Two parallel members form the base of a work positioner about 4 m long. This part is one of them, and the same piece must serve on the left and on the right. Lengths are from the headstock end, heights from the floor.

- Its top is 120 mm high and carries a 100 mm wide machined plate, welded on, under the headstock column.
- Anchor feet, 135 mm wide, stand at 90, 1,370, 2,650 and 3,930 mm.
- A 6 mm sheet deck, which carries the tailstock column, is welded to the outer side and also held there by M8 screws at 1,117.5 mm and then every 650 mm, five in all, 102 mm high. The two middle feet are welded to this deck.
- Cross members and end caps are welded on.
- Before grouting, a column with its load puts 2.6 kN midway between two feet. Sag at most 0.3 mm.
- 800 a year.

I saw it from 100 × 120 × 5 mm rectangular tube in S235. The tube is as wide as the plate on top and gives the height directly, so there is no long weld to pull it crooked. At 4,030 mm it reaches past both outer feet.

The section's inertia is 4.2 × 10⁶ mm⁴. With 2.6 kN in the middle of 1,280 mm, the moment is 0.83 kN m, the stress 12 MPa and the sag about 0.13 mm. A closed section also resists the twist from feet that stand out to one side.

The deck's M8 threads are tapped straight into the 5 mm wall, four turns each. That is enough to hold the deck in place, as its weld to the tube carries the tailstock's load. I tap both side walls alike. That costs five more holes, but one piece then fits either side.

CAD program (build123d, mm):

```python
"""Bed rail. x runs from the headstock end; z = 0 is at the tube's mid-height, 60 mm above the floor."""

import math
from collections import namedtuple
from functools import cache
from build123d import *

Holes = namedtuple("Holes", "name axis points mouth end d kind")
Seat = namedtuple("Seat", "name axis at mouth floor d cored fit", defaults=(0, False))
Groove = namedtuple("Groove", "name axis at mouth floor d")
EdgeBreak = namedtuple("EdgeBreak", "name axis outline mouth floor inside", defaults=(False,))
Channel = namedtuple("Channel", "length width height t")
O = (0, 0)


def box(u0, u1, v0, v1, r=0):
    return [(u1 - r, v1 - r, r), (u0 + r, v1 - r, r), (u0 + r, v0 + r, r), (u1 - r, v0 + r, r)]


def square(du, dv, r=0, at=O):
    return box(at[0] - du / 2, at[0] + du / 2, at[1] - dv / 2, at[1] + dv / 2, r)


def disc(d, at=O):
    return [(*at, d / 2)]


PITCH = {3: 0.5, 4: 0.7, 5: 0.8, 6: 1, 8: 1.25, 10: 1.5, 12: 1.75, 16: 2, 20: 2.5}
TAP_DRILL = {3: 2.5, 4: 3.3, 5: 4.2, 6: 5, 8: 6.8, 10: 8.5, 12: 10.2, 16: 14, 20: 17.5}
LEAD_IN = 0.5
EDGE_BREAK = 0.4  # milled on the large plates; other cut metal is brushed or filed by hand before its coat, and drawn square
BED_START, BED_L, BED_W, RAIL_W, RAIL_H, BED_WALL = -1805, 4030, 560, 100, 120, 5
DECK_START = -730
BED_DECK = Channel(2685, BED_W + 12, 230, 6)
DECK_MIDDLE, DECK_SCREWS_X, DECK_SCREW_Z = DECK_START + BED_DECK.length / 2, [650 * k for k in range(-2, 3)], 102
WAY = {"X": Vector(1, 0, 0), "Y": Vector(0, 1, 0), "Z": Vector(0, 0, 1)}
CUT = Mode.SUBTRACT
HANGING = (Align.CENTER, Align.CENTER, Align.MAX)


def level(axis, h):
    """The sketch plane across an axis at the coordinate h."""
    return {"X": Plane.YZ.offset(h), "Y": Plane.XZ.offset(-h), "Z": Plane.XY.offset(h)}[axis]


def spot(axis, at, h):
    return Vector({"X": (h, *at), "Y": (at[0], h, at[1]), "Z": (*at, h)}[axis])


def toward(axis, at, h, sign=1):
    """A place whose z runs along the axis, or against it."""
    return Location(Plane(spot(axis, at, h), x_dir=WAY["Y" if axis == "X" else "X"], z_dir=WAY[axis] * sign))


def strands(outline):
    """The straight runs of an outline, each from one circle to the next."""
    runs = []
    for (u0, v0, r0), (u1, v1, r1) in zip(outline, [*outline[1:], outline[0]]):
        heading = math.atan2(v1 - v0, u1 - u0) - math.asin((r1 - r0) / math.hypot(u1 - u0, v1 - v0))
        out = Vector(math.sin(heading), -math.cos(heading))
        runs.append((Vector(u0, v0) + out * r0, Vector(u1, v1) + out * r1))
    return runs


def sketch(plane, outline):
    with BuildSketch(plane) as drawn:
        if len(outline) == 1:
            with Locations(outline[0][:2]):
                Circle(outline[0][2])
        else:
            runs = strands(outline)
            with BuildLine():
                for (start, end), (onward, _) in zip(runs, [*runs[1:], runs[0]]):
                    Line(start, end)
                    if (onward - end).length > 1e-6:
                        TangentArc(end, onward, tangent=end - start)
            make_face()
    return drawn.sketch


def slab(outline, h0, h1, axis="Z", mode=Mode.ADD, draft=0):
    """Extrudes an outline from h0 to h1; with draft it narrows on the way."""
    face, way = sketch(level(axis, h0), outline).face(), WAY[axis] * math.copysign(1, h1 - h0)
    return extrude(face if face.normal_at().dot(way) > 0 else -face, abs(h1 - h0), taper=draft, mode=mode)


def rod(d, h0, h1, axis="Z", at=O, mode=Mode.ADD, draft=0):
    return slab(disc(d, at), h0, h1, axis, mode, draft)


def turned(profile, axis="Z", at=O, mode=Mode.ADD):
    """Revolves a closed profile about an axis."""
    across = WAY["Y" if axis == "X" else "X"]
    with BuildSketch(Plane(spot(axis, at, 0), x_dir=across, z_dir=across.cross(WAY[axis]))) as half:
        Polygon(*[(d / 2, h) for d, h in profile], align=None)
    return revolve(half.sketch, Axis(spot(axis, at, 0), WAY[axis]), mode=mode)


def bores(points, d, mouth, end, axis="Z", mode=CUT):
    with Locations(*[toward(axis, p, mouth, math.copysign(1, mouth - end)) for p in points]):
        Cylinder(d / 2, abs(mouth - end), align=HANGING, mode=mode)


def pilot(holes):
    """Diameter and depth of the drilled hole under a thread or a reamed fit."""
    depth = abs(holes.mouth - holes.end)
    return (TAP_DRILL[holes.d], depth + 2 * PITCH[holes.d]) if "tapped" in holes.kind else (round(holes.d) - (0.2 if holes.d <= 13 else 0.5), depth + 1)


def machine(cuts):
    """Takes faces, seats, pockets and holes out of the piece in hand."""
    for cut in cuts:
        if isinstance(cut, Holes):
            bores(cut.points, cut.d, cut.mouth, cut.end, cut.axis)
            if cut.kind == "tapped":
                d, depth = pilot(cut)
                bores(cut.points, d, cut.mouth, cut.mouth + math.copysign(depth, cut.end - cut.mouth), cut.axis)
        elif isinstance(cut, Seat):
            lead = [(cut.d + 2 * LEAD_IN, cut.mouth), (cut.d, cut.mouth + math.copysign(LEAD_IN, cut.floor - cut.mouth))] if cut.fit else [(cut.d, cut.mouth)]
            turned([(0, cut.mouth), *lead, (cut.d, cut.floor), (0, cut.floor)], cut.axis, cut.at, CUT)
        elif isinstance(cut, Groove):
            rod(cut.d, cut.mouth, cut.floor, cut.axis, cut.at, CUT)
        elif isinstance(cut, EdgeBreak):
            rim = sketch(level(cut.axis, cut.mouth), cut.outline).wire()
            chamfer([edge for edge in edges() if rim.distance_to(edge @ 0.5) < 1e-3], EDGE_BREAK)
        else:
            slab(cut.outline, cut.mouth, cut.floor, cut.axis, CUT)


def box_tube(w, h, wall, h0, h1, axis="Z", at=O):
    slab(square(w, h, 2 * wall, at), h0, h1, axis)
    slab(square(w - 2 * wall, h - 2 * wall, wall, at), h0, h1, axis, CUT)


BED_RAIL_HOLES = [Holes("deck threads", "Y", [(DECK_MIDDLE + x - BED_START, DECK_SCREW_Z - RAIL_H / 2) for x in DECK_SCREWS_X],
                        side * RAIL_W / 2, side * (RAIL_W / 2 - BED_WALL), 8, "tapped through") for side in (1, -1)]  # in both walls, so that one rail serves either side


@cache
def make_bed_rail():
    with BuildPart() as rail:
        box_tube(RAIL_W, RAIL_H, BED_WALL, 0, BED_L, "X")
        machine(BED_RAIL_HOLES)
    return rail.part


result = make_bed_rail()
```
